- Middle layer of a terminal board on a transformer coil's bowed end. It locates two brass lugs and their leads.
- Datum: the bow's axis and the coil's mid-height; left and right as seen from outside.
- Beneath it: an insulating sheet with its outer face at 128.4 mm radius, 84 mm high. Above it: a 1.6 mm cover strip with matching lead openings.
- Lug legs: 10.5 wide, 2.3 thick, 40 mm long, at 4.75° left and right. Their tops are 29.4 mm above mid-height.
- Each leg's lower end is a fork, open downward, for a solid 10 AWG lead, 3.6 mm over its sleeve.
- The left lead arrives over the lower rim. The right one arrives over the upper rim and must still enter its fork from below.
- A screwdriver pushes down on a lug with 100 N.
- Class 105 insulation. One per transformer, 5,000 a year.

The leg's thickness sets the layer's: 2.4 mm pressboard round a 2.3 mm leg, so the cover strip closes down on it with little play. Each pocket is 10.7 x 40.2 mm, a 0.1 mm margin all round.

Lead channels are 4.4 mm wide. Together with the cover strip they are 4 mm deep, enough to sink a 3.6 mm lead. The left channel runs straight up from the lower edge. The right one comes down from the top edge beside its lug, passes 14 mm below the leg and hooks up into the fork, with 8 mm bends that stiff 10 AWG wire can follow.

Under each leg the channel leaves 10.5 - 4.4 = 6.1 mm of pocket floor. The 100 N push bears on 6.1 x 2.3 = 14 mm2, about 7 MPa, which pressboard carries.

A 31° span leaves about 5 mm of board outside the hooked channel. The blank is die-cut flat and then rolled to the bow.

The part in OpenSCAD (millimetres):

```openscad
// Secondary pad. The origin is the coil's centre: z = 0 is its mid-height, but the bow's axis stands at y = 50.
// The pad faces -Y. Heights named _Z count from the transformer's mounting face. X1 is the right lug, X2 the left.

$fn = 96;

TONGUE = 57.15;
HEIGHT = 152.4;
LEG = TONGUE / 2;
CORE_H = 5 * LEG;
WINDOW_H = 3 * LEG;
MID_Z = HEIGHT - CORE_H / 2;
COIL_H = 84;
BOW_CENTRE = 50;
PAPER = 0.15;
TUBE_WALL = 1.5;
BARRIER_T = 0.5;
ENAMEL = 0.12;
BORE = 102;  // radius of the bowed end
TUBE = BORE + TUBE_WALL;

// Outer radius of a winding, with paper between its layers.
function wound(inner, count, wire) =
    inner + count * (wire + ENAMEL) + (count - 1) * PAPER;

INNER_PRIMARY = wound(TUBE, 4, 1.45);
SECONDARY = wound(INNER_PRIMARY + BARRIER_T, 3, 2.59);
OUTER_PRIMARY = wound(SECONDARY + BARRIER_T, 4, 1.63);
COVER = OUTER_PRIMARY + BARRIER_T;
LINER_T = 0.5;
COIL_Z = MID_Z - WINDOW_H / 2 + LINER_T + COIL_H / 2;  // it sits on the lower yoke
LUG_W = 10.5;
LUG_LEG = 40;
LUG_Z = 110;
LUG_STEP = 9.5;  // degrees
FORK_L = 8;
FORK_Z = LUG_Z - LUG_LEG;
BACKING_T = 0.8;
PAD_RADIUS = COVER + BACKING_T;
PAD_T = 2.4;
STRIP_RADIUS = PAD_RADIUS + PAD_T;
BOARD_ARC = 31;
LUG_PLAY = 0.1;
CHANNEL_W = 4.4;  // the leads lie in channels through pad and strip
LEAD_R = 8;
RIM_STEPS = -0.2;  // X1's way along the rim, and its hook below the leg
HOOK_STEPS = 1.3;
HOOK_Z = FORK_Z - 14;
X2_STEPS = -0.5;
X2_LIFT = 7;
X1_STEPS = 0.5;
X1_LIFT = 3;

step = STRIP_RADIUS * LUG_STEP * PI / 180;
middle = (X1_STEPS + HOOK_STEPS) / 2;  // of X1's opening and channel

function arc(centre, r, from, to, n = $fn / 4) =
    [for (i = [0 : n])
        let (a = from + (to - from) * i / n)
        centre + r * [cos(a), sin(a)]];

// One side of X1's channel, at a distance d outward from the lead's middle.
// From above it runs along the rim, down past its lug, and hooks up.
function hook_side(d) =
    let (
        over = COIL_Z + COIL_H / 2 + X1_LIFT,
        rim = (RIM_STEPS - middle) * step,
        hook = (HOOK_STEPS - middle) * step,
        lug = (X1_STEPS - middle) * step
    )
    concat(
        [[rim, over + d]],
        arc([hook - LEAD_R, over - LEAD_R], LEAD_R + d, 90, 0),
        arc([hook - LEAD_R, HOOK_Z + LEAD_R], LEAD_R + d, 0, -90),
        arc([lug + LEAD_R, HOOK_Z + LEAD_R], LEAD_R + d, -90, -180),
        [[lug - d, FORK_Z + FORK_L]]
    );

module lug_opening() {
    translate([0, LUG_Z - LUG_LEG / 2])
        square([LUG_W + 2 * LUG_PLAY, LUG_LEG + 2 * LUG_PLAY], center = true);
}

module x2_cutout() {
    under = COIL_Z - COIL_H / 2 - X2_LIFT;
    translate([-CHANNEL_W / 2, under])
        square([CHANNEL_W, FORK_Z + FORK_L - under]);
    lug_opening();
}

module x1_cutout() {
    outer = hook_side(CHANNEL_W / 2);
    inner = hook_side(-CHANNEL_W / 2);
    polygon(concat(outer, [for (i = [len(inner) - 1 : -1 : 0]) inner[i]]));
    translate([(X1_STEPS - middle) * step, 0])
        lug_opening();
}

// Cuts a flat outline through the bowed pad, square to it at the given steps.
module cut(steps) {
    translate([0, BOW_CENTRE, 0])
        rotate([0, 0, steps * LUG_STEP])
            translate([0, -PAD_RADIUS, -COIL_Z])
                rotate([90, 0, 0])
                    linear_extrude(height = 4 * PAD_T, center = true)
                        children();
}

module sheet() {
    translate([0, BOW_CENTRE, 0])
        rotate([0, 0, -90 - BOARD_ARC / 2])
            rotate_extrude(angle = BOARD_ARC, $fn = 720)
                translate([PAD_RADIUS, -COIL_H / 2])
                    square([PAD_T, COIL_H]);
}

difference() {
    sheet();
    cut(X2_STEPS) x2_cutout();
    cut(middle) x1_cutout();
}
```
